Inside a camera test box, a sheet-metal hood covers the tail of a slide where it crosses the electrics bay. Each end of the hood must be closed against a flat panel, so that light from the bay stays out of the dark space.

Measured from the deck and the hood's middle plane:
- The hood's end is an arch of 1 mm sheet, 136 mm wide and 92 mm high outside, standing on the deck.
- Its end stops 4 mm short of the panel.
- One panel has an opening 128 mm wide and 84 mm high, with 6 mm corners, which must stay free. The other panel is closed, but the slide's cylinder ends 4 mm short of it and a stop block 1 mm short. The block reaches 63 mm from the middle and 45 mm up.
- A 2.4 mm lead passes the first panel 90 mm from the middle and 10 mm up.
- The joint is static, dry and indoors. The hood is lifted out for service.
- Two per station, 20 a year, alike for both ends.

The hood offers only a 1 mm edge, so the gasket has to be soft and wide enough to catch it. I cut an arch from 6 mm foam sheet. In the 4 mm gap it is squeezed by a third, and the sheet edge beds into it.

The inner outline follows the opening, 128 x 84 mm with 6 mm corners, so nothing hangs into the slide's way. The band is 15 mm wide. The hood's edge then lands 3 mm from the inner border at the sides and 7 mm at the top, which covers the small shift its screws allow. The outside is 158 mm wide, which ends 11 mm short of the lead's middle. The legs are cut square and stand on the deck.

The same piece fits the closed panel, where the opening is needed too: the cylinder and the stop block reach into it, the block with 1 mm to spare at its side. It is glued to the panel, so the hood lifts out freely.

The model, in OpenSCAD:

```openscad
// Hood gasket.

$fn = 96;

GASKET_W = 15;
GASKET_T = 6;
NOTCH_W = 128;  // the slide passes the partition here, with its fittings
NOTCH_H = 84;
NOTCH_R = 6;

eps = 0.01;

module notch(w, h, r) {
    hull() {
        translate([-w / 2, -eps]) square([w, eps]);
        for (x = [-1, 1])
            translate([x * (w / 2 - r), h - r]) circle(r);
    }
}

module arch(w, h, gap_w, gap_h, r) {
    difference() {
        translate([-w / 2, 0]) square([w, h]);
        notch(gap_w, gap_h, r);
    }
}

module gasket() {
    rotate([90, 0, 0])
        linear_extrude(GASKET_T)
            arch(NOTCH_W + 2 * GASKET_W, NOTCH_H + GASKET_W, NOTCH_W, NOTCH_H, NOTCH_R);
}

gasket();
```
